- Ends the sideways travel of a machining head if its controls fail. It stands on the flat front face of a steel beam, between two guide rails.
- It carries a polyurethane buffer, 30 mm in diameter and 25 long, with an M8 stud of 16 mm. The buffer's axis is 22 mm from the beam's face and parallel to the rails.
- Room: 87 mm between the rails' moving blocks, and 52 mm from the beam's face to the back of the head's plate.
- The head, about 95 kg at 20 m/min with its motor still pushing 700 N, gives roughly 4 kN at the buffer's axis.
- 240 a year.

The blow comes 22 mm above the beam's face, so the lug is a short cantilever. At its foot 4 kN gives 88 N m. A section 40 wide and 25 thick in the direction of the blow has a modulus of 4170 mm³ and sees 21 MPa, which leaves plenty for a hit at a higher motor force.

The face is set by the buffer. At 40 x 38 mm it backs the whole 30 mm disc, which reaches from 7 to 37 above the beam. A height of 38 also leaves 14 mm to the head's plate, and the width leaves over 23 mm to the blocks on either side.

It is a plain length sawn from S235 flat bar and welded on. The one M8 hole goes right through the 25 mm, so it can be tapped without a blind bottom, and takes all of the 16 mm stud.

The model, in FreeCAD:

```python
"""Stop lug. On the beam's face, between the rails; it carries an X buffer."""

import FreeCAD as App
import Part
from FreeCAD import Vector

LEFT = Vector(-1, 0, 0)
LUG_W, LUG_T, LUG_H, LUG_HOLE = 40, 25, 38, 22
X_BUFFER = (30, 25, 8, 16)


def holes(shape, d, depth, points, way):
    """Holes from the points along way; a thread that goes through is a hole of its major diameter."""
    for p in points:
        shape = shape.cut(Part.makeCylinder(d / 2, depth, Vector(*p), way))
    return shape


lug = Part.makeBox(LUG_T, LUG_W, LUG_H, Vector(-LUG_T / 2, -LUG_W / 2, 0))
lug = holes(lug, X_BUFFER[2], LUG_T, [(LUG_T / 2, 0, LUG_HOLE)], LEFT)

result = lug
Part.show(result)
```
